Design a stop for the rocking axle of a two-wheel drive unit. The axle block tilts under a yoke on a fore-and-aft pivot, and must stop at 3 degrees each way.

- The block's top and the yoke's underside are flat, and 26 mm apart when level. The pivot lies 16 mm below the block's top.
- Stops stand in facing pairs, 56 mm to each side of the pivot, and meet halfway. Three of the four are this part; the fourth is the head of another pin, with the same reach.
- Holes: 8 mm diameter. Two are blind, 8 mm deep, in steel; one goes through 12 mm of aluminium.
- A coil spring of 13 mm inside diameter surrounds each pair and needs guiding.

If one wheel carries the full 600 N, 120 mm from the pivot, a pair takes about 1.3 kN. We need 180 a year.

A plain headed pin does the job: the shank locates, the head stops and its side guides the spring. It is turned from free-cutting bar, parted off and faced, then blackened.

The head is 11.4 mm high. Two of them fill 22.8 of the 26 mm, leaving 3.2 mm. The heads meet at their outer edges, 62 mm from the pivot, so the tilt ends at 3.2 / 62, or 3 degrees. Facing the head after parting holds this length, which sets the angle.

At 12 mm diameter the head leaves 0.5 mm all round inside the spring. The 1.3 kN comes in at the head's outer edge, so only the part of the shoulder beyond the shank on that side is counted: 12.4 mm² of a ring of 63 mm². That makes 105 N/mm², which the steel and the aluminium, 6061-T6, both bear, as they yield at about 240 N/mm². The shank is 8.03 mm for a press fit in the 8 mm holes, and 5.5 mm long, so it never bottoms in the blind ones. A 0.5 mm lead-in starts it straight.

The model, in CadQuery:

```python
"""Limit post."""

import cadquery as cq

LEAD = 0.5
LIMIT_D = 12
LIMIT_H = 11.4
LIMIT_SHANK = 8
LIMIT_SHANK_L = 5.5
POST_PRESS = 0.03

shank = LIMIT_SHANK + POST_PRESS
post = (
    cq.Workplane("XY")
    .circle(LIMIT_D / 2)
    .extrude(LIMIT_H)
    .faces("<Z")
    .workplane()
    .circle(shank / 2)
    .extrude(LIMIT_SHANK_L)
    .faces("<Z")
    .chamfer(LEAD)
)

result = post
```
